Design the left side skirt of an outdoor robot, round both wheels and below the body shell. Origin: floor under the front axle; x back, z up, "out" from the centre plane; mm.

- Deck flange: face 245 out, M4 threads at x -50, 130, 310, 490, z 378.
- Support post: end 245 out, M5 thread at x 220.5, z 218.
- Shell: inner face 253 out at z 390, further out below. Edge: z 200 between the wheels, 165 radii about (0, 127) and (441, 127), z 292 beyond, up to x -84 and 518, where it rises to z 395 in front and 366 behind.
- Wheels: radius 127 about (0, 127), 129 about (441, 129); both rise 9.3 and shift 3.6 toward their end.
- Trim strip, 148 × 30, at x 220.5, z 163; M4 threads 50 to each side.
- End panels reach x -108.3 and 546.3; chassis underside z 145.

Keep it light. Rain, sun, knocks; 100 a year.

The skirt must be thin under the shell and look solid below it. I mill it from 12 mm ABS sheet, all from the outer face, so it needs no tool and one clamping.

Where the shell laps over, 5 mm remains, ending 250 mm out and 3 mm clear of the shell at the top. Button-head screws lie sunk in recesses there. Full thickness starts 1 mm below the shell's edge. A lower lip, 9 mm thick, follows the wheel arches and the level edges beyond them. Between the wheels, full thickness runs down to the bottom.

The arches have a 141 mm radius up to their tops; from there to the skirt's ends the edge runs level at z 268. At full rise the rear wheel, taken as a plain cylinder, reaches z 267.3, so 0.7 mm is left. That is the tightest place, and it may rub.

Four screws hold the top edge and one the middle, on the post. Two holes pass the strip's screws from behind. Two windows hidden by the shell save about 0.19 kg.

The skirt needs room to grow in the sun. Warmed by 40 K, it outgrows the aluminium deck by 1.2 mm between the outer screws and by 0.7 mm at each end. Countersunk screws in round holes would hold it fast and make it bulge. So the four top holes are slots, 6 × 4.5 mm along x, in flat recesses 10 × 8.5 mm and 2.5 mm deep for M4 × 8 button heads. The post holds the middle; each outer screw then needs 0.6 mm of the 1 mm that its slot gives either way. These four screws have a nylon patch on the thread and are tightened only lightly, so that the skirt can slide. Its ends stop 1.3 mm short of the end panels, which leaves 0.6 mm when it is hot.

Bare ABS also turns brittle in the sun, so after milling the skirt gets a flexible two-pack polyurethane paint on its outer face and edges. Where a knock chips the paint, it must be touched up.

CAD program (build123d, mm):

```python
"""Left skirt, milled from ABS sheet and painted against the sun."""

from functools import cache
from math import radians, sin, tan
from build123d import *

ADD, CUT, KEEP = Mode.ADD, Mode.SUBTRACT, Mode.INTERSECT
SIDES = (-1, 1)


def grid(us, vs):
    return [(u, v) for u in us for v in vs]


def both(v, middle=0):
    return middle - v, middle + v


WHEELBASE = 441
TYRE_R = 127
CLEAR = {3: 3.4, 4: 4.5, 5: 5.5, 6: 6.6, 8: 9}
BELLY_Z = 145
DECK_Y = 245
NOSE_TOP, TAIL_TOP, FLAP_Z, SILL_Z, FLAP_X, ARCH_R = 395, 366, 292, 200, (-84, 518), 165
SKIRT_X, SKIRT_T, SKIRT_WEB, SKIRT_TOP, SKIRT_Z, SKIRT_ARCH = (-107, 545), 12, 5, 390, 268, 141
SKIRT_SCREWS = grid((-50, 130, 310, 490), (378,))
SKIRT_SLOT, SKIRT_RECESS, RECESS_DEPTH = (6, CLEAR[4]), (10, 8.5), 2.5  # length and width: the skirt grows more than the deck, and slides under button heads
SKIRT_POST = (WHEELBASE / 2, 218)
SKIRT_WINDOW = [(18, 245), (55, 245), (150, 315), (270, 315), (270, 362), (18, 362)]  # behind the shell: from the post along x, and z
STRIP_AT = (WHEELBASE / 2, 163)
STRIP_SCREWS = grid(both(50, STRIP_AT[0]), (STRIP_AT[1],))


def at_x(x):
    """Sketch plane (y, z), facing +x."""
    return Plane.YZ.offset(x)


def at_y(y):
    """Sketch plane (x, z), facing -y."""
    return Plane.XZ.offset(-y)


def at_z(z):
    return Plane.XY.offset(z)


def outline(corners, plane=Plane.XY):
    """A sketch through corners (u, v), each rounded by its third number if it has one."""
    points, legs = [Vector(c[0], c[1]) for c in corners], []
    if sum(a.cross(b).Z for a, b in zip(points, points[1:] + points[:1])) < 0:
        points, corners = points[::-1], corners[::-1]
    for k, here in enumerate(points):
        radius = corners[k][2] if len(corners[k]) > 2 else 0
        back, on = (points[k - 1] - here).normalized(), (points[(k + 1) % len(points)] - here).normalized()
        half = radians(back.get_angle(on)) / 2
        reach = radius / tan(half)
        legs.append((here + back * reach, radius and here + (back + on).normalized() * (radius / sin(half) - radius), here + on * reach))
    with BuildSketch(plane) as sketch:
        with BuildLine():
            for (start, middle, end), following in zip(legs, legs[1:] + legs[:1]):
                if middle:
                    ThreePointArc(start, middle, end)
                if (following[0] - end).length > 1e-6:
                    Line(end, following[0])
        make_face()
    return sketch.sketch


def oblong(us, vs, radius=0, plane=Plane.XY):
    (u0, u1), (v0, v1) = us, vs
    return outline([(u0, v0, radius), (u1, v0, radius), (u1, v1, radius), (u0, v1, radius)], plane)


def discs(points, d, plane=Plane.XY):
    with BuildSketch(plane) as sketch:
        with Locations(*points):
            Circle(d / 2)
    return sketch.sketch


def along(axis, sketch, span, mode=ADD):
    """Extrudes a sketch (a function of its plane) from one end of span to the other along x, y or z."""
    plane = {"x": at_x, "y": at_y, "z": at_z}[axis](min(span))
    extrude(sketch(plane), abs(span[1] - span[0]), dir=[float(axis == a) for a in "xyz"], mode=mode)


def prism(axis, corners, span, mode=ADD):
    along(axis, lambda plane: outline(corners, plane), span, mode)


def slab(axis, us, vs, span, radius=0, mode=ADD):
    along(axis, lambda plane: oblong(us, vs, radius, plane), span, mode)


def rods(axis, points, d, span, mode=ADD):
    along(axis, lambda plane: discs(points, d, plane), span, mode)


def holes(axis, points, d, span):
    rods(axis, points, d, span, CUT)


def slots(axis, points, length, width, span, turn=0):
    def sketch(plane):
        with BuildSketch(plane) as made:
            with Locations(*points):
                SlotOverall(length, width, rotation=turn)
        return made.sketch
    along(axis, sketch, span, CUT)


def shell_hem(plane, grow=0):
    """All that lies under the shell's lower edge, seen from the side."""
    (front, rear), far = FLAP_X, 700
    with BuildSketch(plane) as sketch:
        add(outline([(-far, 0), (-far, NOSE_TOP + grow), (front + grow, NOSE_TOP + grow, 22 + grow), (front + grow, FLAP_Z + grow, 26 - grow), (0, FLAP_Z + grow), (0, SILL_Z + grow),
                     (WHEELBASE, SILL_Z + grow), (WHEELBASE, FLAP_Z + grow), (rear - grow, FLAP_Z + grow, 26 - grow), (rear - grow, TAIL_TOP + grow, 22 + grow), (far, TAIL_TOP + grow), (far, 0)]))
        with Locations((0, TYRE_R), (WHEELBASE, TYRE_R)):
            Circle(ARCH_R + grow)
        fillet([v for v in sketch.vertices() if abs(v.Y - SILL_Z - grow) < 0.01], 14 - grow)
    return sketch.sketch


def skirt_outline(plane, grow=0):
    """The skirt seen from the side; grow moves its edge up over the wheels and at the ends, but not the bottom between them."""
    (front, rear), low = SKIRT_X, SKIRT_Z + grow
    with BuildSketch(plane) as sketch:
        add(outline([(front, low), (0, low), (0, BELLY_Z), (WHEELBASE, BELLY_Z), (WHEELBASE, low), (rear, low), (rear, SKIRT_TOP), (front, SKIRT_TOP)]))
        with Locations((0, TYRE_R), (WHEELBASE, TYRE_R)):
            Circle(SKIRT_ARCH + grow, mode=CUT)
        if not grow:
            fillet([v for v in sketch.vertices() if abs(v.Y - BELLY_Z) < 0.01], 9)
    return sketch.sketch


def skirt(side):
    """Thin where the shell laps over it, with a band of full thickness round the shell's edge and a lower lip round the wheels."""
    inner, web, lip, face = (side * (DECK_Y + t) for t in (0, SKIRT_WEB, SKIRT_T - 3, SKIRT_T))
    with BuildPart() as band:
        along("y", lambda plane: skirt_outline(plane, 11), (web, face))
        along("y", lambda plane: shell_hem(plane, -1), (web, face), KEEP)
    with BuildPart() as part:
        along("y", skirt_outline, (inner, lip))
        with BuildPart(mode=CUT):
            slab("y", (SKIRT_X[0] - 1, SKIRT_X[1] + 1), (0, SKIRT_TOP + 1), (web, face))
            along("y", lambda plane: shell_hem(plane, -1), (web, face), CUT)
        add(band.part)
        for way in SIDES:
            prism("y", [(SKIRT_POST[0] + way * u, z, 12) for u, z in SKIRT_WINDOW], (inner, face), CUT)
        holes("y", STRIP_SCREWS, CLEAR[4], (inner, face))
        holes("y", [SKIRT_POST], CLEAR[5], (inner, face))
        slots("y", SKIRT_SCREWS, *SKIRT_SLOT, (inner, web))
        slots("y", SKIRT_SCREWS, *SKIRT_RECESS, (web - side * RECESS_DEPTH, web))
    return part.part


@cache
def make_left_skirt():
    return skirt(-1)


result = make_left_skirt()
```
